Last pinion of a servo's gear train: it turns on a fixed pin, carries a wheel that drives it, and drives the output.

- Datum: the thrust face above it, distances downwards. The lower thrust face is at 7.15.
- Pin: hardened steel, 1.99 mm.
- Driving wheel: steel, 2.4 thick, from 0.2 to 2.6. It must turn with the pinion without any slip; its hole is cut to suit.
- Output wheel: 33 teeth, module 0.5, 20 degrees, profile shift -0.4, teeth thinned by 0.03, from 2.9 to 7.1, at 11.0 mm centres. Ratio 3:1, backlash 0.05.
- Torque: 0.71 N m at stall, for seconds; about a quarter of that lasting.
- Speed: up to 336 rpm, both ways, greased.
- 20,000 a year.

Eleven teeth give the ratio, and at stall they push with 0.71 / 0.00275 = 258 N. That is 61 N on each millimetre of face, on very small flanks, so the pinion is hobbed from 16MnCr5 and case-hardened. A profile shift of +0.4 avoids undercut and thickens the roots.

The same teeth carry the driving wheel. Over the top 2.5 mm they are cropped to a radius of 3.0, and the wheel's hole is pressed onto these stubs. Torque passes from tooth to tooth, which a round press fit could not promise. The full teeth, 3.4 in radius, form a shoulder that stops the wheel.

Below it, 4.5 mm of full tooth covers the output wheel's 4.2. The whole is 7.0 long and floats by 0.15 between the thrust faces. The bore is 2.01, which gives 0.02 for grease, and leaves 1.3 mm of steel under the teeth. Both its ends are chamfered for the pin.

The part in CadQuery (millimetres):

```python
"""Gear 3 pinion, drawn upside down: z = 0 is its upper end, 0.1 below the upper thrust face, and z counts downwards."""

from math import acos, cos, degrees, pi, radians, sin, tan
import cadquery as cq

PLAY = 0.05
LEAD_IN, EDGE_BREAK = 0.3, 0.15


class Gear:
    """A spur gear with 20 degree involute teeth."""

    def __init__(self, module, teeth, shift, backlash, topping=0):
        self.module = module
        self.teeth = teeth
        self.shift = shift
        self.backlash = backlash
        self.topping = topping

    @property
    def pitch_r(self):
        return self.module * self.teeth / 2

    @property
    def tip_r(self):
        return self.pitch_r + self.module * (1 + self.shift - self.topping)

    @property
    def root_r(self):
        return self.pitch_r - self.module * (1.25 - self.shift)

    @property
    def foot_r(self):
        """Where the root's rounding meets the flank."""
        return max(self.pitch_r * cos(PRESSURE), self.root_r + 0.3 * self.module)

    @property
    def stub_r(self):
        """A pinion's teeth are cropped to this radius where its wheel is pressed on."""
        return round(self.pitch_r + 0.4 * self.module, 1)

    def half_angle(self, r):
        """Degrees from the middle of a tooth to its flank at radius r."""
        thick = self.module * (pi / 2 + 2 * self.shift * tan(PRESSURE)) - self.backlash
        roll = acos(min(1, self.pitch_r * cos(PRESSURE) / r))
        return degrees(thick / (2 * self.pitch_r) + tan(PRESSURE) - PRESSURE - tan(roll) + roll)


PRESSURE, SHIFT, TOPPING = radians(20), 0.4, 0.1  # topping leaves the pinions' tips a land of 0.4 x the module
PINION_THINNING = 0.02
PINION_3 = Gear(0.5, 11, SHIFT, PINION_THINNING, TOPPING)
FACE_1, FACE_2, FACE_3, FACE_4 = 1, 1.2, 2.4, 4.2
GEAR_GAP = 0.3
PINION_BORE = 2.01  # reamed before hardening, which moves it by only 0.002, so it needs no grinding
FLANGE_T = 0.4
PINION_1_Z = FLANGE_T + PLAY
WHEEL_1_Z = PINION_1_Z + PLAY
WHEEL_2_Z = WHEEL_1_Z + FACE_1 + GEAR_GAP
OUTPUT_Z = WHEEL_2_Z + FACE_2 + GEAR_GAP
PINION_3_Z = OUTPUT_Z
DOME_Z = OUTPUT_Z + FACE_4
WHEEL_3_Z = DOME_Z + GEAR_GAP
TRAIN_TOP = WHEEL_3_Z + FACE_3 + 2 * PLAY
PINION_3_L, PINION_3_STUB = TRAIN_TOP - PINION_3_Z, TRAIN_TOP - WHEEL_3_Z


def polar(r, angle):
    return r * cos(radians(angle)), r * sin(radians(angle))


def gear_outline(gear):
    """All teeth, the first on +x."""
    pitch = 360 / gear.teeth
    foot, middle, tip = [gear.foot_r + (gear.tip_r - gear.foot_r) * share for share in (0, 0.45, 1)]
    at_foot, at_middle, at_tip = [gear.half_angle(r) for r in (foot, middle, tip)]
    outline = cq.Workplane("XY").moveTo(*polar(foot, -at_foot))
    for k in range(gear.teeth):
        a = k * pitch
        outline = (
            outline.threePointArc(polar(middle, a - at_middle), polar(tip, a - at_tip))
            .threePointArc(polar(tip, a), polar(tip, a + at_tip))
            .threePointArc(polar(middle, a + at_middle), polar(foot, a + at_foot))
            .threePointArc(polar(gear.root_r, a + pitch / 2), polar(foot, a + pitch - at_foot))
        )
    return outline.close()


def bore_mouth(gear):
    """A pinion's bore is chamfered as far as the wall under its teeth allows."""
    return min(PINION_BORE + 2 * LEAD_IN, 2 * (gear.root_r - 0.2))


gear = PINION_3
length = PINION_3_L
stub = PINION_3_STUB

crop = (
    cq.Workplane("XZ")
    .polyline([
        (gear.stub_r - EDGE_BREAK, 0),
        (gear.tip_r + 1, 0),
        (gear.tip_r + 1, stub),
        (gear.stub_r, stub),
        (gear.stub_r, LEAD_IN),
    ])
    .close()
    .revolve(360, (0, 0, 0), (0, 1, 0))
)

pinion = (
    gear_outline(gear)
    .extrude(length)
    .cut(crop)
    .faces(">Z")
    .workplane(origin=(0, 0, length))
    .cskHole(PINION_BORE, bore_mouth(gear), 90)
    .faces("<Z")
    .workplane(origin=(0, 0, 0))
    .cskHole(PINION_BORE, bore_mouth(gear), 90)
)

result = pinion
```
